- Separates the valve bay of a gas grill from the firebox behind it, yet lets jets, air, leads and gas tubes through.
- Datum: middle of the cart, counter top, back of the cart; x sideways, y negative to the front, z up.
- It is clamped at both ends between 47 mm wide upright flanges, which meet it at y = -405 in front and y = -404 behind. Screw points: x = ±432, z = -66 and -136.
- Four gas jets, 9 mm across, pass at x = -327, -183, -39 and 127, z = -134.5. Each burner also draws its air here, through 226 mm² of openings.
- Four ignition leads pass in grommets for 12 mm holes, 60 mm to the left of each jet.
- The 19 mm gas manifold passes at x = 363, z = -108. The tee brazed to its end, 24 mm wide and reaching from z = -138 to -96, goes through with it from the front.
- The rear burner's valve outlet, 9 mm across, passes at x = 298, z = -134.5.
- Other leads pass between x = 305 and 410, z = -155 and -95.
- The counter sheet's underside is at z = -1; a grease tray slides below z = -177.
- Warm, greasy air. 10,000 a year.

This is a screen, not a support, so 1 mm stainless 430 will do, blanked and pierced in one flat piece with a single fold.

The jet holes are 28 mm across. Round a 9 mm jet that leaves 552 mm² for air, more than twice the burner's own 226 mm², so the baffle does not throttle the flame. The jets also never touch it.

Leads, the manifold and the rear burner's valve outlet share one window of 136 × 90 mm with 10 mm corners, centred at x = 348. It stays about 14 mm clear of the nearest screw hole.

A foot about 19 mm deep is folded forward at z = -176 to stiffen the long lower edge. It stops at x = ±420, 3 mm short of the end flanges, so that only the flat sheet is clamped between them. The screws pass 4.8 mm holes.

The part in FreeCAD (millimetres):

```python
"""Front baffle."""

from math import radians, sin, sqrt

import FreeCAD as App
import Part
from FreeCAD import Vector

T = 1
RELIEF = 3  # a flange stops so far from a corner
CAP_LIP = 47  # width of a screwed flange
CLEAR = 4.8
HALF, FRONT = 470, -405
BUSH_HOLE = 12
DROP = -176
KNOB_XS = (-327, -183, -39, 127, 298)
KNOB_Z = -109
KNOB_TILT = 30
TUBE_D = 19
TUBE_R = 38
JET_DEPTH = 51
WINDOW = (348, -115, 136, 90)
BURNER_Z = KNOB_Z - JET_DEPTH * sin(radians(KNOB_TILT))
CAP_SCREW = 38
CAP_ZS = (-66, -136)
SIDES = (-1, 1)


def drill(x, z, diameter):
    return Part.makeCylinder(
        diameter / 2, T + 2, Vector(x, FRONT - 1, z), Vector(0, 1, 0)
    )


def make_lip():
    half = HALF - CAP_LIP - RELIEF

    def at(y, z):
        return Vector(-half, y, z)

    def bend(start, radius, end):
        d = radius / sqrt(2)
        middle = at(FRONT - T + d, DROP + 2 * T - d)
        return Part.Arc(start, middle, end).toShape()

    outer = [at(FRONT - T, DROP), at(FRONT + T, DROP + 2 * T)]
    inner = [at(FRONT, DROP + 2 * T), at(FRONT - T, DROP + T)]
    top = [outer[1], at(FRONT + T, DROP + 20), at(FRONT, DROP + 20), inner[0]]
    # the upright leg lies in the thickness of the baffle
    top[1].y = FRONT + T
    back = [inner[1], at(FRONT - 18, DROP + T), at(FRONT - 18, DROP), outer[0]]
    edges = [bend(outer[0], 2 * T, outer[1])]
    edges += Part.makePolygon(top).Edges
    edges.append(bend(inner[0], T, inner[1]))
    edges += Part.makePolygon(back).Edges
    return Part.Face(Part.Wire(edges)).extrude(Vector(2 * half, 0, 0))


def make_front_baffle():
    baffle = Part.makeBox(
        2 * HALF, T, -T - DROP - RELIEF, Vector(-HALF, FRONT, DROP + RELIEF)
    )
    # for the orifices and their air
    holes = [drill(x, BURNER_Z, TUBE_D + 9) for x in KNOB_XS[:4]]
    holes += [drill(x - TUBE_R - 22, BURNER_Z, BUSH_HOLE) for x in KNOB_XS[:4]]
    holes += [drill(s * (HALF - CAP_SCREW), z, CLEAR) for s in SIDES for z in CAP_ZS]

    x, z, width, height = WINDOW
    window = Part.makeBox(
        width, 6, height, Vector(x - width / 2, FRONT - 3, z - height / 2)
    )
    corners = [
        e for e in window.Edges if abs(e.tangentAt(e.FirstParameter).y) > 0.9
    ]
    window = window.makeFillet(10, corners)
    return baffle.fuse(make_lip()).cut(holes + [window]).removeSplitter()


result = make_front_baffle()
Part.show(result)
```
